An underwater camera head tilts about this axle, which stands still, seals the head and brings its cable in. Datum: the head's centre, plus toward the cable side.

- Two flanged bushes, bore 12.05, lie from 22 to 29 on each side, flanges inboard. Seal bores of 10.16 run from 31.5 to 41.
- Minus end: a 2.5 mm cheek, inner face at −46.5, with a slot of 6.3 × 10.3. An M4 flanged screw clamps it.
- Plus end: a seat of 10.04 from 41.4 to 45.9, dry inside.
- A fixed gear, bore 14.02, sits from −21 to −10.2, with an M3 set screw at −13.2.
- Ten cores, a 3.5 mm bundle, enter at the plus end and leave sideways near +15, opposite the set screw.

O-rings have 1.5 mm cord. Tilt torque peaks at 1.2 N m. Sea water at 3.1 MPa; 200 a year.

The axle is wet at both ends and can't be coated where seals rub, so I turn it from 316 stainless.

The middle is 14 mm, to seat the gear. Its shoulders at ±21.9 leave 0.1 mm to each bush flange. The journals are 11.95 mm and the ends 9.95 mm, small enough for the O-rings to pass through the bushes.

Each end has two ring grooves, at 33 and 37.5, inside the seal bores. A fifth at 43.8 seals the dry seat. The tip stops at 45.7, 0.2 mm short of the seat's floor.

A 4.2 mm bore takes the cores to a 10 × 5 mm side slot. It leaves 1.7 mm of wall under the grooves.

Two flats, 6 mm apart, key the minus end in its cheek. They are 2.4 mm long, 0.1 less than the cheek, so the M4 screw clamps the cheek and not the axle's end. A flat 0.5 mm deep takes the gear's set screw.

The part in FreeCAD (millimetres):

```python
"""Camera axle."""

import FreeCAD as App
import Part
from FreeCAD import Vector

DECK_NOTCH = 49
CHEEK_T = 2.5
AXLE_FLATS = 6
AXLE_RINGS = (33, 37.5)
AXLE_SHOULDER = 21.9
AXLE_SEAL_R = 5.08
AXLE_R, JOURNAL_R, JOURNAL_END, AXLE_BORE, AXLE_TIP, TIP_RING, TIP_SEAT_R, OUTLET_Z, OUTLET_L = 7, 6, 29, 4.2, 45.7, 43.8, 5.02, 15.5, 10
PITCH = {2: 0.4, 2.5: 0.45, 3: 0.5, 4: 0.7, 5: 0.8, 6: 1, 10: 1, 12: 1, 16: 1.5, 20: 1}  # M10 and above are fine threads
GLAND = {1.5: (1.2, 2), 2.5: (1.95, 3.15)}  # O-ring cord: depth and width of its groove
SLIP = 0.025
Z = Vector(0, 0, 1)


def bored(d, depth, point, way):
    return Part.makeCylinder(d / 2, depth, point, way)


def drilled(d, depth, point, way):
    tip = Part.makeCone(d / 2, 0, 0.3 * d, point + way * depth, way)
    return bored(d, depth, point, way).fuse(tip)


def tapped(d, depth, point, way):
    hole = drilled(d - PITCH[d], depth + 3 * PITCH[d], point, way)
    return hole.fuse(bored(d, depth, point, way))


def section(*corners):
    """Half section of a turned piece through corners (r, z)."""
    points = [Vector(r, 0, z) for r, z in corners]
    return Part.Face(Part.makePolygon(points + points[:1]))


def gland(bore_r, z, cord=1.5, r=None):
    """Corners of an O-ring groove about z on a spigot for that bore, by rising z."""
    depth, width = GLAND[cord]
    r = r or bore_r - SLIP
    return [(r, z - width / 2), (bore_r - depth, z - width / 2), (bore_r - depth, z + width / 2), (r, z + width / 2)]


AXLE_END = DECK_NOTCH - 0.1
AXLE_STEP = DECK_NOTCH - CHEEK_T
SUN_SCREW_Z = -13.2


def axle_section():
    # Stands still between the cheeks; two O-rings at each end seal the head, and pass freely through the wider bushes
    r, journal, bore = 5 - SLIP, JOURNAL_R - SLIP, AXLE_BORE / 2
    half = [(AXLE_R, AXLE_SHOULDER), (journal, AXLE_SHOULDER), (journal, JOURNAL_END - 0.4), (journal - 0.4, JOURNAL_END), (r, JOURNAL_END),
            *(corner for z in AXLE_RINGS for corner in gland(AXLE_SEAL_R, z, r=r))]
    return section((0, -AXLE_END), (r - 0.4, -AXLE_END), (r, 0.4 - AXLE_END), *[(r, -z) for r, z in half[::-1]], *half, *gland(TIP_SEAT_R, TIP_RING, r=r),
                   (r, AXLE_TIP - 0.4), (r - 0.4, AXLE_TIP), (bore + 1, AXLE_TIP), (bore, AXLE_TIP - 1), (bore, OUTLET_Z - 2), (0, OUTLET_Z - 2 - 0.6 * bore))


def outlet(width):
    """Upright slot from the axis out through the +x side."""
    r = width / 2
    low, high = OUTLET_Z - OUTLET_L / 2 + r, OUTLET_Z + OUTLET_L / 2 - r
    a, b, c, d = Vector(0, r, low), Vector(0, r, high), Vector(0, -r, high), Vector(0, -r, low)
    edges = [
        Part.LineSegment(a, b).toShape(),
        Part.Arc(b, Vector(0, 0, high + r), c).toShape(),
        Part.LineSegment(c, d).toShape(),
        Part.Arc(d, Vector(0, 0, low - r), a).toShape(),
    ]
    return Part.Face(Part.Wire(edges)).extrude(Vector(AXLE_R + 1, 0, 0))


axle = axle_section().revolve(Vector(0, 0, 0), Z, 360)
for x in (-AXLE_FLATS / 2 - 4, AXLE_FLATS / 2):
    axle = axle.cut(Part.makeBox(4, 12, 4, Vector(x, -6, -AXLE_STEP - 4)))
axle = axle.cut(Part.makeBox(4, 12, 6, Vector(-AXLE_R - 3.5, -6, SUN_SCREW_Z - 3)))  # flat for the gear's set screw
axle = axle.cut(tapped(4, 7, Vector(0, 0, -AXLE_END), Z))
axle = axle.cut(outlet(5))  # the cores leave here for the head board

result = axle.removeSplitter()
Part.show(result)
```
